- Holds a pyrotechnic pin puller on a sleeve that slides along a mast. The pin keeps a satellite's folded umbrella antenna closed.
- All distances are from the mast's axis.
- Mast: 28.575 mm outside, 3.2 mm wall, with a cross hole for the pin. Sleeve: 34.925 mm outside, 3 mm wall.
- The puller has an M10 thread 12 mm long below its shoulder, and a 5 mm pin. Once fired, the pin's tip lies 25.2 mm below the shoulder and must clear the mast by 0.5 mm.
- A folded spring pushes the sleeve along the mast with 400 N, across the pin.
- The pin must slide freely when it fires, after launch and in vacuum.
- Four a year.

The puller sets the height. The mast's surface lies at 14.3 mm; adding 0.5 mm of clearance and 25.2 mm of pin puts the shoulder's seat at 40 mm.

A piece of 19.05 mm bar in 6061-T6 is sawn off and notched to the sleeve's radius, so it stands square and has a close line to weld along.

Thread and pin hole are made only after welding. Heat could otherwise shift them, and a pin that binds would keep the antenna shut. The thread is 14 mm deep, 2 mm more than the puller needs. Below its drill, 4 mm of boss remain with a 5.1 mm guide hole, which goes on through the sleeve's 3 mm wall. These 7 mm carry the spring's push, on average at 400 / (7 × 5) = 11.4 MPa. But the middle of the mast's wall, where the pin is loaded, lies at 12.7 mm, and the middle of the guide at 18 mm. This lever of 5.3 mm tilts the pin and raises the pressure at the sleeve's inner edge to 11.4 × (1 + 6 × 5.3 / 7) = 63 MPa. 6061 softened by welding yields at about 110 MPa, so the hole holds. The thread itself only holds the puller in place.

Bare aluminium is not enough for the vacuum: a steel pin pressed on it through the launch can gall. So the puller's maker is asked for a dry film of molybdenum disulphide on the pin, 0.01 mm thick, over all the length that bears in boss, sleeve and mast. It is baked on before the charge goes in, since a loaded puller must not go into an oven. The film brings the pin to 5.02 mm, and the guide hole of 5.1 mm still leaves it 0.08 mm of play. The model below is the boss alone, without puller or mast.

CAD program (FreeCAD, mm):

```python
"""Puller boss. From the mast's axis; its foot is notched to the sleeve."""

import FreeCAD as App
import Part
from FreeCAD import Vector

X = Vector(1, 0, 0)
Z = Vector(0, 0, 1)
PITCH = {3: 0.5, 4: 0.7, 5: 0.8, 6: 1.0, 8: 1.25, 10: 1.5, 16: 2.0}
SLEEVE_D = 34.925
PULLER_GUIDE = 5.1  # the pin is 5.02 with its dry film
PULLER_THREAD = 10
PULLER_REACH = 12
PULLER_BOSS_D, PULLER_BOSS_FROM, PULLER_SEAT = 19.05, 14, 40  # from the mast's axis


def hole(d, spot, depth, into=-Z):
    return Part.makeCylinder(d / 2, depth, spot, into)


def blind_thread(d, spot, depth, into=-Z):
    return [
        hole(d, spot, depth, into),
        hole(round(d - PITCH[d] + 0.01, 1), spot, depth + 3 * PITCH[d], into),
    ]


part = Part.makeCylinder(PULLER_BOSS_D / 2, PULLER_SEAT - PULLER_BOSS_FROM, Z * PULLER_BOSS_FROM)
part = part.cut(hole(SLEEVE_D, X * -SLEEVE_D, 2 * SLEEVE_D, X))
for tool in blind_thread(PULLER_THREAD, Z * PULLER_SEAT, PULLER_REACH + 2):
    part = part.cut(tool)
part = part.cut(hole(PULLER_GUIDE, Z * PULLER_SEAT, PULLER_SEAT))

result = part.removeSplitter()
Part.show(result)
```
